This base sits in a hand pipette, carries three figure rings and takes the nose cone's thread. Sizes in mm, heights from its underside, on a 1.5 handle shelf. The cone's M14 x 1 thread reaches 7 up and clamps the shelf. The rings turn between 22.5 and 39.9; their bore is 11.3 up to 37.3, where the top one closes in on the spindle; from 16 to 22.5 the window must show a blank drum, 16 across. A 1.5 pinion axle stands 10.5 behind the axis from 20 up; its lower pinion rests at 24.5. An 8.6 spindle slides down the centre. The frame above lands at 8.5 on two springy side legs, 17.3 apart, with eyes 3.2 wide from 10.5 to 13.1. It presses down with up to 30 N and pulls up with 8 N. The handle leaves 10.4 in front and 9.8 to each side. Damp air, 15 to 40 °C; slight swelling is harmless. 100,000 a year.

The three jobs stack into one stepped tube: threaded foot, blank drum, thin arbor. It is injection moulded in glass-filled polyamide, PA6-GF30, since slight swelling is allowed here.

The arbor is 11.1 mm across, which leaves the rings 0.1 mm a side. It is straight, so all three get the same play, and slides in the mould release it sideways. Its bore narrows to 8.96 mm and still clears the 8.6 mm spindle. The drum ends in a shoulder at 22.5 mm, where the lowest ring stands.

A post behind the drum holds the axle in a blind hole, 1.6 mm wide and 4.5 mm deep. Its top at 24.5 mm carries the pinion.

Two barbs stand 0.8 mm out from a 17 mm register. Their long upper slants spread the frame's legs. Short lower slants press about 0.1 mm into the eyes, so they draw the frame onto the foot without play against the 8 N.

The model, in FreeCAD:

```python
"""Counter base. Takes the cone's thread; its drum is the blank place in the window, its arbor carries the rings.

Z counts from the lower end of the nose cone, so the base's underside lies at z = 97.5; +X is the front.
"""

import FreeCAD as App
import Part
from FreeCAD import Vector

WALL = 1.5
SHELF_Z = 96  # the handle's inner shelf, clamped between cone and counter base
CONE_TOP_Z = 104.5
CONE_THREAD = 14
MODULE = 0.75
RING_TEETH = 20
PINION_TEETH = 8
AXLE_X = -MODULE * (RING_TEETH + PINION_TEETH) / 2
RING_Z, RING_PITCH, DRUM_R, ARBOR_D = 120, 5.7, 8, 11.1
UNITS_Z = RING_Z + 2 * RING_PITCH
ARBOR_Z = UNITS_Z + 3
PINION_Z = 122
AXLE_HOLE = 1.6
AXLE_Z = 117.5
BASE_Z, CORE_Z, WEB_Z, BASE_R, BASE_AF, REGISTER_R = SHELF_Z + WALL, 106, 118.5, 10.3, 19.4, 8.5
BARB_Z, BARB_W, BARB_H = 108, 3, 0.8


def revolved(*profile):
    """A body of revolution about Z from its corners: (radius, z)."""
    points = [Vector(r, 0, z) for r, z in profile]
    outline = Part.makePolygon(points + points[:1])
    return Part.Face(outline).revolve(Vector(0, 0, 0), Vector(0, 0, 1), 360)


def base_room():
    return revolved((0, BASE_Z), (CONE_THREAD / 2, BASE_Z), (CONE_THREAD / 2, CONE_TOP_Z + 0.7), (6.35, CONE_TOP_Z + 0.7), (6.15, WEB_Z),
                    (4.66, WEB_Z), (4.48, ARBOR_Z), (0, ARBOR_Z))


base = Part.makeCylinder(BASE_R, CORE_Z - BASE_Z, Vector(0, 0, BASE_Z))
base = base.common(Part.makeBox(30, BASE_AF, CORE_Z - BASE_Z, Vector(-15, -BASE_AF / 2, BASE_Z)))
# step 0.6 deep across the front of the foot: room for a stub that the moulding gate may leave on the frame above
base = base.cut(Part.makeBox(2, 30, 1.2, Vector(REGISTER_R + 0.1, -15, CORE_Z - 0.6)))
drum = revolved((0, CORE_Z), (REGISTER_R, CORE_Z), (REGISTER_R, CORE_Z + 6), (DRUM_R, CORE_Z + 7), (DRUM_R, RING_Z), (ARBOR_D / 2, RING_Z),
                (ARBOR_D / 2, ARBOR_Z - 0.5), (ARBOR_D / 2 - 0.2, ARBOR_Z), (0, ARBOR_Z))
# barbs: a slant presses 0.1 into the eye and draws the core frame down without play; a square ledge lies beyond it
root, tip = REGISTER_R - 0.2, REGISTER_R + BARB_H
bead = revolved((root, BARB_Z - 0.35), (tip - 0.35, BARB_Z + 0.1), (tip, BARB_Z + 0.1), (tip, BARB_Z + 0.7), (root, BARB_Z + 3))
barbs = bead.common(Part.makeBox(BARB_W, 30, RING_Z, Vector(-BARB_W / 2, -15, 0)))
# post for the pinion axle
web = Part.makeBox(3, 2.4, 5.7, Vector(AXLE_X + 0.5, -1.2, RING_Z - 6))
post = Part.makeCylinder(2, PINION_Z - RING_Z + 6, Vector(AXLE_X, 0, RING_Z - 6))
axle_hole = Part.makeCylinder(AXLE_HOLE / 2, PINION_Z - AXLE_Z, Vector(AXLE_X, 0, AXLE_Z))

base = base.fuse(drum).fuse(barbs).fuse(web).fuse(post)
base = base.cut(axle_hole).cut(base_room())

result = base.removeSplitter()
Part.show(result)
```
